This is the top front member of a robot cell's welded frame. It carries the ends of the roof beams, and three doors pivot and lock beneath it.

Positions are from the rail's middle, plus to the right as the operator faces the cell. "Out" is toward the operator, from the posts' centre plane.

- It fits between two 100 mm square steel posts, 2,540 mm apart face to face, flush with them in front and on top.
- Four roof beams meet its inner face at ±445 and ±855 mm. They bring half the weight of two 75 kg robots.
- Door pivots at −1,245, −404 and +1,245 mm each need two M6 threads in the underside, 12 mm out and 14 mm in.
- Door locks at −485, +356 and +485 mm each need two M5 threads in the underside, 40 mm apart along the rail and 16 mm out.
- Once the frame is welded, only the outside can be reached.
- Dry indoor hall. 40 a year.

A closed member welded at both ends, with threads that can only be set from outside, points to hollow section with rivet nuts. I saw it from 100 × 100 × 4 mm S235 tube, 2,540 mm long, so it lies flush with the posts. It is drilled before welding and powder coated afterwards.

Strength doesn't set the wall. Even if the robots' 736 N all hung at mid-span, the rail would sag 736 × 2,540³ / (48 × 210,000 × 2.3 million) = 0.5 mm. The 4 mm wall suits rivet nuts made for 3 to 5.5 mm.

The underside has six 9 mm holes for M6 nuts and six 7 mm holes for M5, each through that one wall. There is also a 6 mm hole at the middle.

The model, in CadQuery:

```python
"""Front rail."""

import cadquery as cq

RIVET_NUT = {5: (7, 13), 6: (9, 15)}  # flush rivet nuts: hole, length

LENGTH, WIDTH = 2740, 1600
POST, POST_WALL = 100, 4
POST_Y = (WIDTH - POST) / 2
SPAN_X = LENGTH - 2 * POST
VENT_D = 6  # weld vent in each closed tube
POLE_Y = 792
POLES = [(-1245, 1), (-404, 1), (1245, -1)]  # x, and the way that the pane points
PIVOT_SCREWS = (30, 56)
CATCH_X = 760
CATCH_SCREWS = ((-20, 26), (20, 26))


def box_tube(width, height, wall, length):
    """Hollow section EN 10219 along x, about its middle."""
    bore = cq.Workplane("XY").box(length, width - 2 * wall, height - 2 * wall).edges("|X").fillet(wall)
    return cq.Workplane("XY").box(length, width, height).edges("|X").fillet(2 * wall).cut(bore)


def door_holes():
    """Rivet nuts of the pivot blocks and catches, from the middle of a front sill or rail."""
    pivots = [(x, POST_Y - POLE_Y + y) for x, _ in POLES for y in PIVOT_SCREWS]
    catches = [(x + way * CATCH_X + dx, POST_Y - POLE_Y + dy) for x, way in POLES for dx, dy in CATCH_SCREWS]
    return [(pivots, RIVET_NUT[6][0]), (catches, RIVET_NUT[5][0])]


result = box_tube(POST, POST, POST_WALL, SPAN_X)
for points, d in [*door_holes(), ([(0, 0)], VENT_D)]:
    result = result.cut(
        cq.Workplane("XY", origin=(0, 0, -POST / 2)).pushPoints(points).circle(d / 2).extrude(POST_WALL + 1)
    )
```
